When a delivery robot is lifted, each wheel carrier slides down its two upright guide rods until something stops it. That stop is the part wanted here, one on each rod.

- Rod: 12 mm, standing on a flat steel floor plate.
- Carrier foot above it: flat over 28 x 32 mm, with a 21 mm central bore. A ball bush starts 0.5 mm inside the bore and shouldn't take the blow. At normal ride height the foot is 22 mm above the plate.
- The carrier must be free to drop 12 mm, then stop without a metallic knock.
- Load at the stop: 131 N per carrier from springs and weight, shared by two rods.
- It must not rub on the rod.
- Indoor use, some damp; 160 a year.

The height follows from the travel: 22 − 12 = 10 mm. A plain ring of that thickness can be cut from natural rubber sheet, so it needs no mould, and rubber stops the carrier quietly.

The outside diameter matters more than it seems. The carrier's foot has a 21 mm bore in its middle, so a ring smaller than that would strike only the ball bush. At 28 mm the ring bears on a band 3.5 mm wide and still stays within the foot's 28 mm flat. The contact area is about 269 mm², and 66 N on it gives 0.25 MPa, which is light for this rubber.

The 12.4 mm bore leaves 0.2 mm all round the rod. The ring's flat underside lets it be glued to the floor plate, so it doesn't ride up with the carrier.

The model, in build123d:

```python
"""Droop buffer."""

from functools import cache
from build123d import *

ROD_D = 12
BUFFER_T = 10
DROOP_BUFFER_D = 28
ON = (Align.CENTER, Align.CENTER, Align.MIN)


def rod(d, z0, z1, mode=Mode.ADD):
    with Locations((0, 0, z0)):
        Cylinder(d / 2, z1 - z0, align=ON, mode=mode)


def ring(outer, bore, length, edge=0):
    with BuildPart() as part:
        rod(outer, 0, length)
        rod(bore, 0, length, Mode.SUBTRACT)
        if edge:
            chamfer(part.edges().filter_by(GeomType.CIRCLE).group_by(Axis.Z)[-1].sort_by(SortBy.RADIUS)[-1], edge)
    return part.part


@cache
def make_droop_buffer():
    return ring(DROOP_BUFFER_D, ROD_D + 0.4, BUFFER_T)


result = make_droop_buffer()
```
